At the tail of a quadcopter, a 15 x 15 mm GPS module needs a seat that is level in cruise, when the aircraft flies 35° nose down. The datum is midway between two 4 mm posts at x = ±10.2, on the deck they stand on, with y aft and z up. The deck ends at y = 4.5, and flat ground is at z = −8.5. Another holder sits on the same posts from z = 7.5, and its antenna tube slopes up over the module at 27°. Rear propellers sweep to 15 mm from the centre line. A receiver antenna with a stem up to 4 mm thick must also be held crosswise behind the deck. Vibration and hard landings mustn't shake the module out, and pilots fit it by hand. Build 1,000 a year.

Both the posts and the module can be held by stretch alone, so I mould one piece in TPU with no fasteners. Two sleeves, 7.5 mm high and bored 3.9 mm, push onto the 4 mm posts, with a flared mouth below to start them.

The tray leans aft at 35°, which brings the module level in cruise. Its pocket is 14.8 mm square and 4.4 mm deep, so a 15 mm module is squeezed by 0.1 mm a side. The top 1.2 mm flares at 15° to let it in. The walls are 1.6 mm and the floor is 1.3 mm, with a window at its front end.

The tray hangs behind the deck and ends in a flat heel 1.7 mm above the ground. Webs tie it to two side cheeks with 4.4 mm eyes for the receiver antenna, 12 mm from the centre line at most, inside the propellers' sweep.

The model, in build123d:

```python
"""GPS holder. Two sleeves, two eyes for the receiver's antenna, and a tray that leans aft and ends in a flat heel."""

import math
from build123d import *

POST_D = 4
TAIL_X = 10.2
SQUEEZE = 0.1  # the module's pocket is this much smaller on each side, and the sleeves' bore this much smaller in diameter
SLEEVE_D, SLEEVE_BORE, SLEEVE_MOUTH = 6.8, POST_D - SQUEEZE, 4.5  # a push fit on the posts
GPS_H = 7.5
EYE_X = (8.3, 12)
EYE_SIDE = [(0, 0), (5.4, 0), (5.4, -5), (11.5, -5), (14, -2.5), (14, 2.5), (5, GPS_H), (0, GPS_H)]
EYE_AT, EYE_D = (9.9, -1.2), 4.4  # receiver's T antenna
TRAY_END, TRAY_TILT = (25.3, -6.8), 35
TRAY_SIZE, TRAY_FLOOR, TRAY_CORNER = 18, 1.3, 1.2
TRAY_HEEL, TRAY_BLEND = 2.5, 5
GPS_POCKET, GPS_DEPTH = 15 - 2 * SQUEEZE, 4.4  # push fit for a 15 x 15 GPS module
GPS_RAMP, GPS_RAMP_ANGLE = 1.2, 15  # lead-in
TRAY_WALL = (TRAY_SIZE - GPS_POCKET) / 2
TRAY_WINDOW, TRAY_WINDOW_CORNER = 6.5, 2.5
TRAY_WEB = [(11, -4.6), (21.5, -3.6), (12.2, 2.9), (11, 2.9)]


def pairs(*points):
    return [(side * x, y) for x, y in points for side in (1, -1)]


def on_tray(forward, up):
    """A place (y, z) on the GPS holder, measured from the low end of its tray's underside."""
    tilt = math.radians(TRAY_TILT)
    return (TRAY_END[0] - forward * math.cos(tilt) + up * math.sin(tilt), TRAY_END[1] + forward * math.sin(tilt) + up * math.cos(tilt))


def sleeves(diameter):
    with BuildSketch(mode=Mode.PRIVATE) as shape:
        with Locations(*pairs((TAIL_X, 0))):
            Circle(diameter / 2)
    return shape.sketch


def post_bores(height):
    """What the tail posts take out of a holder, with a lead-in below."""
    with BuildPart(mode=Mode.PRIVATE) as bores:
        extrude(sleeves(SLEEVE_BORE), height)
        with Locations(*pairs((TAIL_X, 0))):
            Cone(SLEEVE_MOUTH / 2, SLEEVE_BORE / 2, (SLEEVE_MOUTH - SLEEVE_BORE) / 2, align=(Align.CENTER, Align.CENTER, Align.MIN))
    return bores.part


rim = TRAY_FLOOR + GPS_DEPTH
tray = Plane(origin=(0, *on_tray(TRAY_SIZE / 2, 0))).rotated((-TRAY_TILT, 0, 0))
with BuildPart() as holder:
    with BuildSketch(Plane.YZ) as side:
        Polygon(TRAY_END, (TRAY_END[0] + TRAY_HEEL, TRAY_END[1]), on_tray(0, rim), on_tray(TRAY_SIZE, rim), on_tray(TRAY_SIZE, 0), align=None)
        fillet(side.vertices().sort_by_distance((*TRAY_END, 0))[0], TRAY_BLEND)
    extrude(amount=TRAY_SIZE / 2, both=True)
    chamfer(holder.faces().sort_by(Axis.Y)[-1].edges().filter_by(Axis.X, reverse=True), TRAY_CORNER)
    with BuildSketch(Plane.YZ.offset(EYE_X[0])):
        Polygon(*EYE_SIDE, align=None)
    extrude(amount=EYE_X[1] - EYE_X[0])
    with BuildSketch(Plane.YZ.offset(GPS_POCKET / 2)):
        Polygon(*TRAY_WEB, align=None)
    extrude(amount=TRAY_WALL)
    mirror(about=Plane.YZ)
    extrude(sleeves(SLEEVE_D), GPS_H)
    with BuildSketch(tray.offset(TRAY_FLOOR)):
        Rectangle(GPS_POCKET, GPS_POCKET)
    extrude(amount=GPS_DEPTH, mode=Mode.SUBTRACT)
    for up, flare in ((rim - GPS_RAMP, 0), (rim, 2 * GPS_RAMP * math.tan(math.radians(GPS_RAMP_ANGLE)))):
        with BuildSketch(tray.offset(up)):
            Rectangle(GPS_POCKET + flare, GPS_POCKET + flare)
    loft(mode=Mode.SUBTRACT)
    with BuildSketch(tray) as window:
        with Locations((0, -GPS_POCKET / 2)):
            Rectangle(GPS_POCKET, TRAY_WINDOW, align=(Align.CENTER, Align.MIN))
        chamfer(window.vertices().group_by(Axis.Y)[-1], TRAY_WINDOW_CORNER)
    extrude(amount=TRAY_FLOOR, mode=Mode.SUBTRACT)
    add(post_bores(GPS_H), mode=Mode.SUBTRACT)
    with Locations(Plane.YZ):
        with Locations(EYE_AT):
            Hole(EYE_D / 2)

result = holder.part
```
